Spilt blood in a centrifuge's bowl must not run down past the motor to the electronics, so this part closes the ring-shaped gap between them. The bowl's floor is 0.8 mm steel with a 76 mm hole; the 57 mm motor stands in its centre and rises 37 mm above the floor's underside, and on its rubber mounts it tilts up to 2.5° about a point 25 mm below that underside and sinks by 0.8 mm. The part must follow without stiffening the mounts, is wiped with 70 % ethanol in air of up to 60 °C, and is needed 4,000 times a year.

A seal that grips two parts moving against each other needs slack between its ends. At the height of the neck, 42 mm above the tilting point, the motor moves 42 x tan 2.5° = 1.8 mm sideways. A single fold, 0.8 mm thick and bent at 3.6 mm inner radius, rolls with that instead of stretching. Silicone of 40 Shore A keeps it soft and stands the warmth and the ethanol.

At the bowl, a groove 0.5 mm wide squeezes the 0.8 mm sheet. The lip below reaches 1.8 mm past the hole's edge, small enough to be pushed through by hand. At the motor, the neck is 56.2 mm wide and so sits stretched; it is 2 mm thick and 6 mm high, to take a cable tie.

From the neck the skin falls outward to the fold, so a spill runs away from the motor. The boot is compression moulded, parted round the fold, and stripped off its core.

The model, in CadQuery:

```python
"""Motor boot."""

import cadquery as cq

MOTOR_D = 57
BOWL_HOLE_R = 38
BOOT_R, BOOT_GROOVE, BOOT_T, FOLD_AT, FOLD_R = MOTOR_D / 2 - 0.4, 0.5, 0.8, (46, 7.5), 3.6
NECK_R, NECK_Z, NECK_H = BOOT_R + 2, 14, 6  # the boot's neck is tied tight round the motor

r, (x, z), outer = BOWL_HOLE_R, FOLD_AT, FOLD_R + BOOT_T
neck = [(NECK_R, NECK_Z), (NECK_R, NECK_Z + NECK_H), (BOOT_R, NECK_Z + NECK_H), (BOOT_R, NECK_Z), (BOOT_R + BOOT_T, NECK_Z - BOOT_T)]
groove = [(r - 2, 2), (r - 2, -1.5), (r + 1, -1.5), (r + 1.8, -0.5), (r + 1.8, 0), (r, 0), (r, BOOT_GROOVE), (r + 2, BOOT_GROOVE), (r + 2, 2)]

result = (
    cq.Workplane("XZ")
    .polyline([*neck, (x, z + FOLD_R)])
    .threePointArc((x + FOLD_R, z), (x, z - FOLD_R))
    .polyline([*groove, (x, z - outer)], includeCurrent=True)
    .threePointArc((x + outer, z), (x, z + outer))
    .close()
    .revolve(360, (0, 0, 0), (0, 1, 0))
)
```
